- Closes a drone's motor pod from below and cools the motor drive inside. Datum: centre of the pod's open rim; x outward, z up.
- Pod rim: 65.3 mm outside, 61.2 mm bore. On the -x side a neck 37.6 mm wide crosses the rim and hangs below it.
- Circuit board: underside at z = 2.5. Its two 2.4 mm holes at (-4, ±23) lie under screw bosses of the pod.
- In hover the drive gives off 2 W through two soft pads, 16 × 8 × 3 mm when free, at (-1, ±15.5).
- Carried on the underside: an antenna cone with an oval top of 30 × 20 mm at x = -12, and a lamp lens of 23 × 40 mm at x = 16.5. Antenna lead and light must pass.
- Rain, and the rotor's downwash.
- Needed: 2,400 a year.

The 2 W must leave through this piece, so it is metal. At 2,400 a year, die casting gives the lip, bosses and oval windows without machining. The outside is painted against rain.

The plate is 1.5 mm thick. About 2,000 mm² stays open to the downwash. With an assumed 50 W/m²K, it runs 2 / (50 × 0.002) = 20 K above the air in hover.

Two bosses 2.5 mm high carry the board, so the same two screws clamp board and cover. They also set the pads' squeeze, from 3 to 2.5 mm. A lip 1 mm high and 60.6 mm across centres the cover in the pod. The outer rim is cut away at the neck.

Cone and lens each sit in a recess 0.4 mm deep, on a 1.4 mm ledge that takes the glue. Windows and screw holes are cored from outside; 7 degrees of draft on the rim and windows lets the casting leave its die.

The model, in CadQuery:

```python
"""Pod cover. Die-cast: it is the drive's heat sink, in the rotor's wash."""

from math import radians, tan
import cadquery as cq

CAST_DRAFT = 7
GLUE = 0.1  # play across cone and lens in their recesses
POD_D = 65
POD_WALL = 2.2
NECK_PAD = (37.6, 12)
COVER_T, COVER_LIP, COVER_SCREWS = 1.5, (1.5, 1), [(-4, 23), (-4, -23)]
COVER_SEAT, COVER_LEDGE = 0.4, 1.5  # cone and lens are glued on a ledge round their windows
CONE_X = -12
CONE_TOP = (15, 10)
LIGHT_X = 16.5
LIGHT = (11.5, 20)
DRIVE_Z = 2.5


def level(z):
    return cq.Plane((0, 0, z), (1, 0, 0), (0, 0, 1))


def underside(z):
    """Looks down from height z; y is mirrored."""
    return cq.Plane((0, 0, z), (1, 0, 0), (0, 0, -1))


def pegs(places, d, height, plane, draft=CAST_DRAFT):
    """Round discs, bosses or core pins that rise from a plane and narrow as they go."""
    peg = cq.Solid.makeCone(d / 2, d / 2 - height * tan(radians(draft)), height)
    return cq.Workplane(plane).pushPoints(places).eachpoint(lambda place: peg.moved(place), True)


def cover_openings():
    """Seats and windows for cone and lens, and the screw holes, all cored from outside."""
    openings = pegs(COVER_SCREWS, 3.2, COVER_T + DRIVE_Z, level(-COVER_T), 4.6)
    for x, (a, b) in ((CONE_X, CONE_TOP), (LIGHT_X, LIGHT)):
        for grow, depth in ((GLUE / 2, COVER_SEAT), (-COVER_LEDGE, COVER_T)):
            out = grow + depth * tan(radians(CAST_DRAFT))
            openings = openings.union(
                cq.Workplane("XY", origin=(x, 0, -COVER_T))
                .ellipse(a + out, b + out)
                .workplane(offset=depth)
                .ellipse(a + grow, b + grow)
                .loft()
            )
    return openings


inside, (wide, high), slope = POD_D / 2 - POD_WALL, COVER_LIP, tan(radians(CAST_DRAFT))
neck = (NECK_PAD[0] + 0.6) / 2
neck_out = neck + COVER_T * slope

# round the neck
neck_gap = (
    cq.Workplane("YZ")
    .polyline([(-neck, 0), (neck, 0), (neck_out, -COVER_T), (-neck_out, -COVER_T)])
    .close()
    .extrude(-POD_D)
)

# centring lip
lip = (
    cq.Workplane("XZ")
    .polyline([(inside, 0), (inside - high * slope, high), (inside - wide + high * slope, high), (inside - wide, 0)])
    .close()
    .revolve(360, (0, 0), (0, 1))
)

cover = (
    pegs([(0, 0)], POD_D, COVER_T, underside(0))
    .cut(neck_gap)
    .union(pegs([(0, 0)], 2 * inside, COVER_T, underside(0)))
    .union(lip)
    .union(pegs(COVER_SCREWS, 6, DRIVE_Z, level(0)))
    .cut(cover_openings())
)

result = cover
```
